On top of a sampler's hub the operator needs something to turn it by, step by step. It also closes a slot in the hub from which a key could otherwise slide upward.

Heights are from the hub's top face, which is 34.9 mm across. From it rises an M24 × 1 male spigot, 5 mm high, threaded from 1.6 mm up. The key's foot lies in the slot between radius 15 and 15.9 mm, flush with the face. The drum, with a 35 mm bore 14.5 mm long, is lifted off over this part many times a week, seldom quite level.

Turning takes 0.35 N m, always clockwise seen from above; a ratchet blocks the other way. Clean laboratory, bare or gloved hands. 300 pieces a year.

The drum has to pass over it, so the diameter is capped by the 35 mm bore. I make the rim 34.3 mm and keep it short. Below it the waist drops to 33.2 mm, so a drum that tilts on its way up has room to do so without jamming. At the rim, 0.35 N m is 20 N, which on a smooth rim has to come from friction: 10 N each at thumb and finger. With a friction coefficient of 0.3 that takes a squeeze of 34 N, which fingers manage.

A blind M24 × 1 thread holds it, with an undercut above for the tool. The thread is right-handed, so turning clockwise tightens it. But the ratchet holds the hub against a hand that tries the other way, and that twist would unscrew the knob and let the key slide up. So the thread gets low-strength threadlocker, with activator, as anodising slows its cure. The flat underside reaches out to radius 16.3 mm and covers the key's foot.

It is 8 mm high, with 1.4 mm of metal over the thread's room. I turn it from 6061 and anodise it, since it is handled daily: waist, rim and thread from the open end, then the top in soft jaws.

The model, in OpenSCAD:

```openscad
// Knob.

$fn = 96;

edge = 0.3;  // broken edge and lead-in

// a drum that tilts still lifts off over the rim
knob_d = 34.3;
knob_h = 8;
knob_waist = 33.2;
knob_rim = 2.2;
knob_thread = 24;

hub_spigot_h = 5;
knob_room = 6.6;
knob_undercut = knob_thread + 0.3;

// Half section of a turned piece, as [radius, z].
knob = [
    [knob_thread / 2, 0],
    [knob_waist / 2 - edge, 0],
    [knob_waist / 2, edge],
    [knob_waist / 2, knob_h - knob_rim - 0.8],
    [knob_d / 2, knob_h - knob_rim],
    [knob_d / 2, knob_h - 0.9],
    [knob_d / 2 - 0.9, knob_h],
    [0, knob_h],
    [0, knob_room],
    [knob_undercut / 2, knob_room],
    [knob_undercut / 2, hub_spigot_h],
    [knob_thread / 2, hub_spigot_h]
];

rotate_extrude()
    polygon(knob);
```
